Each idler of a robot's track turns on an axle that crosses an aluminium frame. The frame is too thin to hold the bearings itself.

Datum: the frame's middle plane and the axle's centre.
- Frame: 20 mm thick, with a 38 mm through bore.
- Bearings: two sealed 6201 (12 × 32 × 10), from 5 to 15 mm on either side of the middle.
- The axle has a 17 mm collar between them.
- Turning discs clamp the inner rings; outside those rings their faces start 15.5 mm from the middle.
- Radial load up to 2 kN: an overload clutch lets 250 N m act on a lever of 189 mm, and the track's spring adds 670 N.
- Mud and water.

320 a year.

The bearings need 30 mm of housing and the frame gives 20. A turned bush of 7075-T6, pressed into the frame, supplies the rest and keeps the frame a simple plate.

It is 30 mm long and ends flush with the bearings, half a millimetre from the turning discs, a narrow gap for mud. The body is 38.05 mm for a press fit. A flange of 42 mm, 5 mm thick, stops against one face of the frame and sets the hub's position.

Each end has a seat, 10 mm deep, that finishes at 31.98 mm. Turned to that size beforehand, the seats would not keep it: the body's 0.05 mm of interference closes them by at least 0.025 mm where they lie inside the frame, and the bearings would be squeezed by 0.045 mm instead of 0.02. So the seats are turned to 31.8 mm, as the model below has them, and bored to 31.98 mm once the hub is in the frame. The frame's designer is asked to put that boring on the drawing of the frame with its hubs. Between them a land with a 27 mm bore gives both outer rings a 2.5 mm shoulder and clears the axle's collar by 5 mm. The wall round the bearings is 3 mm. Under 2 kN the two seats see about 2,000 / (2 × 32 × 10) = 3 MPa.

The model, in CadQuery:

```python
"""Idler hub."""

import cadquery as cq

IDLER_SEAT = 31.8  # as turned; bored to 31.98 once the hub is in the frame
FRAME_T = 20
IDLER_HUB_D, IDLER_BEARING_Z = 38, (5, 15)

IDLER_COLLAR, IDLER_FACE = IDLER_BEARING_Z
IDLER_HUB_PROFILE = [
    (IDLER_SEAT / 2, -IDLER_FACE),
    (IDLER_HUB_D / 2 + 0.025, -IDLER_FACE),
    (IDLER_HUB_D / 2 + 0.025, FRAME_T / 2),
    (21, FRAME_T / 2),
    (21, IDLER_FACE),
    (IDLER_SEAT / 2, IDLER_FACE),
    (IDLER_SEAT / 2, IDLER_COLLAR),
    (13.5, IDLER_COLLAR),
    (13.5, -IDLER_COLLAR),
    (IDLER_SEAT / 2, -IDLER_COLLAR),
]

result = (
    cq.Workplane("XZ")
    .polyline(IDLER_HUB_PROFILE)
    .close()
    .revolve(360, (0, 0, 0), (0, 1, 0))
    .faces(">Z").edges().chamfer(0.5)
    .faces("<Z").edges(cq.selectors.RadiusNthSelector(0)).chamfer(0.5)
    .faces("<Z").edges(cq.selectors.RadiusNthSelector(1)).chamfer(0.8)
)
```
